- Needed: 480 a year, one for each side of a headphone band.
- Job: to hold a 3.5 mm rod against a flat housing while it slides and turns, and to stop both motions.
- Datum: rod axis at the lower edge of the backing plate; y up, z outward.
- Housing face at z = -2.05; its two slots, 3.9 x 6.9 mm, lie over the plate's. Plate from z = -4.05 to -5.25, with two slots of 2 x 6.9 mm at x = ±10.5, y = 6.
- A spring pushes the rod outward with 12.5 N at y = 6.
- Rod's top end: y = 21 when fully out, 47 when in.
- A 1.5 mm pin stands out of the rod to z = 3.6. It must stop at y = 9.95 and 35.95, and at 20° either side.
- Band strips leave only x = ±7.5 free above y = 12.
- Loads: 6 N outward on the rod 51 mm below the datum; 0.3 N m of twist against the pin.
- Skin moisture; oiled.

The piece is a hat-shaped strip over the rod, from y = 0.5 to 39, so that at least 20 mm of rod stays guided when it is fully out. It is laser cut from 1.5 mm mild steel, formed over a mandrel and blackened. Mild steel lets the two 6.4 mm tabs be peened over behind the plate.

The crest has an inside radius of 1.8 mm for the rod's radius of 1.75 mm. Above the tabs the saddle narrows to 13 mm to pass between the band strips.

The pin runs in a closed window in the crest, from y = 9.2 to 36.7: 26 mm of travel plus the pin. Its sides flare by 20°, so the pin lies flat on them at the ends of the swivel. That shape is milled after forming, in two tilted set-ups.

A twist of 0.3 N m at a lever of about 2.5 mm puts about 120 N on one flank. Metal joins the flanks at both ends of the window, so this sideways load closes within the saddle. The twist itself pulls on one tab with only about 15 N.

CAD program (CadQuery, mm):

```python
"""Guide saddle. The origin is on the rod's axis at the tabs' line, 6 above the backing plate's lower edge; y up, z outward."""

from math import cos, radians, sin, tan
import cadquery as cq

SLIDE_STOPS = (-20, 6)
SWIVEL_STOPS = (-20, 20)
ROD_D = 3.5
ROD_PLAY = 0.3
STOP_D = 1.5
STOP_REACH = 3.6
PLATE_T, HOUSING_T = 1.2, 2
HOUSING_FACE = -ROD_D / 2 - ROD_PLAY
PLATE_FACE = HOUSING_FACE - HOUSING_T
PLATE_BACK = PLATE_FACE - PLATE_T
SADDLE_T, SADDLE_W, SADDLE_Y = 1.5, 13, 6
SADDLE_FOOT, SADDLE_TOP = 0.5, 39  # it guides the rod over 20 even when that is fully out, so the rod can't cock
SADDLE_R, SADDLE_BEND_R, SADDLE_SLOPE = 1.8, 1.2, 60
TAB_X = 10.5
TAB_ROOT = 8.3
TAB_W = 6.4
STAKE_W, STAKE_H = 3, 0.8  # the tabs' peened ends
GATE_FOOT, GATE_L = SADDLE_Y + TAB_W / 2, SLIDE_STOPS[1] - SLIDE_STOPS[0] + STOP_D


def polar(r, angle):
    return cq.Vector(r * cos(radians(angle)), r * sin(radians(angle)))


def bent_strip(workplane, start, heading, moves, t):
    """Section of a strip t thick. From start, its middle line runs by moves: a length, or (degrees to the left, inside radius)."""
    at, stations = cq.Vector(start), []
    for move in moves:
        if isinstance(move, tuple):
            angle, r = move[0], (move[1] + t / 2) * (1 if move[0] > 0 else -1)
            centre = at + polar(r, heading + 90)
            stations.append([(centre - polar(r, heading + 90 + angle * k), heading + angle * k) for k in (0, 0.5, 1)])
        else:
            stations.append([(at + polar(move * k, heading), heading) for k in (0, 1)])
        at, heading = stations[-1][-1]

    # up the left side, then back down the right
    left = [[p + polar(t / 2, h + 90) for p, h in run] for run in stations]
    right = [[p + polar(t / 2, h - 90) for p, h in run[::-1]] for run in stations[::-1]]
    section = workplane.moveTo(left[0][0].x, left[0][0].y)
    for side in (left, right):
        if side is right:
            section = section.lineTo(right[0][0].x, right[0][0].y)
        for run in side:
            if len(run) == 2:
                section = section.lineTo(run[1].x, run[1].y)
            else:
                section = section.threePointArc(run[1], run[2])
    return section.close()


def saddle_strip(staked):
    """From the tip of one tab over the rod to the tip of the other."""
    ridge, knee, slope = SADDLE_R + SADDLE_T / 2, SADDLE_BEND_R + SADDLE_T / 2, radians(SADDLE_SLOPE)
    ramp = (ROD_D / 2 - HOUSING_FACE - (ridge + knee) * (1 - cos(slope))) / sin(slope)
    flange = TAB_X - knee - (ridge + knee) * sin(slope) - ramp * cos(slope)
    tip = PLATE_BACK - (0 if staked else STAKE_W * STAKE_H / SADDLE_T)
    flank = [HOUSING_FACE - SADDLE_BEND_R - tip, (-90, SADDLE_BEND_R), flange, (SADDLE_SLOPE, SADDLE_BEND_R), ramp]
    return (-TAB_X, tip), 90, [*flank, (-2 * SADDLE_SLOPE, SADDLE_R), *flank[::-1]], SADDLE_T


def saddle_plan():
    """The outline about the tabs' line, as a block higher than the saddle."""
    side, root = SADDLE_W / 2, TAB_ROOT
    half = [(side, SADDLE_FOOT - SADDLE_Y), (root, -TAB_W / 2), (root, TAB_W / 2), (side, TAB_W / 2 + root - side), (side, SADDLE_TOP - SADDLE_Y)]
    return (
        cq.Workplane("XY")
        .workplane(offset=-TAB_X)
        .polyline([*half, *((-x, y) for x, y in half[::-1])])
        .close()
        .extrude(2 * TAB_X)
        .edges("|Z and >Y")
        .fillet(1)
    )


def saddle_gate():
    """The room that the stop pin sweeps, from under the crest outward."""
    flare = radians(SWIVEL_STOPS[1])
    half = [(STOP_D / 2 / cos(flare) + z * tan(flare), z) for z in (SADDLE_R / 2, STOP_REACH)]
    return (
        cq.Workplane("XZ", origin=(0, GATE_FOOT - SADDLE_Y, 0))
        .polyline([*half, *((-x, z) for x, z in half[::-1])])
        .close()
        .extrude(-GATE_L)
        .edges("not(|X or |Y)")
        .fillet(STOP_D / 2)
    )


staked = True

profile = cq.Workplane("XZ", origin=(0, SADDLE_TOP, 0))
saddle = bent_strip(profile, *saddle_strip(staked)).extrude(2 * SADDLE_TOP)
if staked:
    stakes = (
        cq.Workplane("XZ", origin=(0, SADDLE_TOP, 0))
        .pushPoints([(way * TAB_X, PLATE_BACK - STAKE_H / 2) for way in (-1, 1)])
        .rect(STAKE_W, STAKE_H)
        .extrude(2 * SADDLE_TOP)
        .edges("|Y and <Z")
        .fillet(STAKE_H / 2)
    )
    saddle = saddle.union(stakes)

# narrowed to the tabs
outline = saddle_plan().union(cq.Workplane("XY").box(3 * TAB_X, TAB_W, 2 * TAB_X))
saddle = saddle.intersect(outline).cut(saddle_gate())

result = saddle
```
